We need the driven ring of a lubricating pump, 5,000 a year, which turns freely in an iron pocket 64 mm across and 25 mm deep and forms the oil chambers with the rotor inside it. That inner rotor has six lobes, 47.9 mm over the tips and 35.9 mm over the roots, its axis lies 3 mm from the pocket's, and its flanks are shaped to roll on round lobes of 14 mm diameter with 0.06 mm of play. It turns at 1,500 rpm in oil at up to 70 °C, with 20 bar on one side and suction on the other.

One lobe more than the inner rotor gives seven, so the ring turns at 6/7 of its speed. The round lobes are 14 mm across with their centres on a 28 mm radius. That brings their tips to 21 mm, which is the inner root radius plus the 3 mm offset and the play. The hollows lie on a 54.6 mm circle, a little deeper than the inner tips reach, so sealing is left to the lobes. Fillets of 2 mm join the two.

The outside is 63.88 mm, which leaves 0.12 mm for an oil film in the pocket, and the rim is 4.6 mm thick behind the hollows. The width of 24.95 mm leaves 0.05 mm of end play. A constant section suits pressing and sintering. After steam treatment the outside and faces are ground. Edges of 0.5 mm keep the ring out of the pocket's corner.

The part in CadQuery (millimetres):

```python
"""Outer rotor."""

import cadquery as cq

EDGE = 0.5
LOBES, OFFSET, ROOT_D, LOBE_D = 7, 3, 54, 14  # of the outer rotor; the inner has one lobe less
LOBE_CIRCLE = (ROOT_D + LOBE_D) / 2 - 2 * OFFSET
POCKET_D, POCKET_H = 64, 25
RIM_PLAY = 0.12
END_PLAY = 0.05
ROOT_PLAY = 0.6
ROTOR_D = POCKET_D - RIM_PLAY
ROTOR_H = POCKET_H - END_PLAY
stock = 0

rotor = (
    cq.Workplane("XY", origin=(0, 0, -stock))
    .circle(ROTOR_D / 2)
    .extrude(ROTOR_H + 2 * stock)
    .edges("%CIRCLE")
    .chamfer(EDGE + stock)  # clears the pocket's corner
)

lobes = (
    cq.Workplane("XY", origin=(0, 0, -stock))
    .polarArray(LOBE_CIRCLE, 0, 360, LOBES)
    .circle(LOBE_D / 2)
    .extrude(ROTOR_H + 2 * stock)
)
cavity = (
    cq.Workplane("XY", origin=(0, 0, -stock))
    .circle((ROOT_D + ROOT_PLAY) / 2)
    .extrude(ROTOR_H + 2 * stock)
    .cut(lobes)
    .edges("|Z")
    .fillet(2)
)

result = rotor.cut(cavity)
```
